A 4 t tracked robot must be dragged out backwards if it fails in a tunnel, and lashed down on its trailer. It needs one towing point at the middle of its tail.

- Pull: 27 kN straight back.
- Takes a 6.5 t shackle: pin 25 mm, jaw about 36 mm. Pin axis at y = −305, z = 280 (y forward, z above ground, mm).
- The hull floor is 12 mm steel. Its outer face rises from (−195, 246) to (−278, 325), then stands upright. Both corners are bends, with an outer radius of 48 mm.
- The rear wall, 12 mm thick, ends above it at z = 350, between y = −290 and −278.
- Nothing may touch a 30° ramp that starts at y = 95 on the ground and rises to the rear.
- Mud, water and knocks. 30 a year.

A single upright plate in line with the pull is enough. I cut it from 20 mm S355, which sits in the 36 mm jaw with room to swing. The eye is 30 mm, so the 25 mm pin goes in even when muddy.

The outline is rounded at 38 mm about the eye, leaving 23 mm of metal behind it. Tearing out would have to shear 2 × 23 × 20 = 920 mm², so 27 kN gives 29 MPa. The same rounding keeps the low corner 4.5 mm above the ramp line. A square corner would strike it. A rounding of 42 mm would leave more metal behind the eye, but a gap of only 0.5 mm, which a welded hull can't hold.

The front edge follows the floor's rise for about 85 mm, and the top tucks under the rear wall. The lug is therefore welded to both plates, and the pull does not peel one sheet. Laser cutting gives this fitted edge and the eye in one pass, with nothing to machine.

The part in CadQuery (millimetres):

```python
"""Rear tow lug. It lies on the floor's rise and under the rear frame, which is the hull's rear wall.

Here x is the brief's y (forward) and y is its z (above ground); z runs across the robot from the plate's middle.
"""

import math
import cadquery as cq

HULL_T = 12
HULL_BEND = 36
FLOOR_Z, FLOOR_RISE_Y = 258, -190
FLOOR_LAP = (330, 410)  # the floor turns up just ahead of the rear frame and is welded to it along both edges: bend, top
REAR_Y = -290
REAR_BOTTOM = 350
TOW_T = 20
TOW_R = 38  # the ramp's line passes 42.5 from the eye's centre
TOW_HOLE = 30
REAR_TOW = (-305, 280)


def polar(r, angle, origin=(0, 0)):
    return (origin[0] + r * math.cos(math.radians(angle)), origin[1] + r * math.sin(math.radians(angle)))


def bearing(a, b):
    return math.degrees(math.atan2(b[1] - a[1], b[0] - a[0]))


# the bends of the floor's outer face
rise = bearing((FLOOR_RISE_Y, FLOOR_Z), (REAR_Y + 2 * HULL_T, FLOOR_LAP[0]))
knee = (FLOOR_RISE_Y - HULL_T * math.tan(math.radians(180 - rise) / 2), FLOOR_Z - HULL_T)
top = (REAR_Y + HULL_T, FLOOR_LAP[0] - HULL_T * math.tan(math.radians(rise - 90) / 2))
foot = polar(30, rise, knee)
back, low = REAR_TOW[0] - TOW_R, REAR_TOW[1] - TOW_R

# x, y, corner radius
corners = [
    (*foot, 0),
    (*top, HULL_BEND + HULL_T),
    (REAR_Y + HULL_T, REAR_BOTTOM, 0),
    (REAR_Y - 8, REAR_BOTTOM, 0),
    (back, REAR_TOW[1] + 25, TOW_R),
    (back, low, TOW_R),
    (foot[0] - 20, low, 20),
]

result = (
    cq.Workplane("XY")
    .workplane(offset=-TOW_T / 2)
    .polyline([(x, y) for x, y, _ in corners])
    .close()
    .moveTo(*REAR_TOW)
    .circle(TOW_HOLE / 2)
    .extrude(TOW_T)
)
for x, y, radius in corners:
    if radius:
        result = result.edges("|Z").edges(cq.selectors.NearestToPointSelector((x, y, 0))).fillet(radius)
```
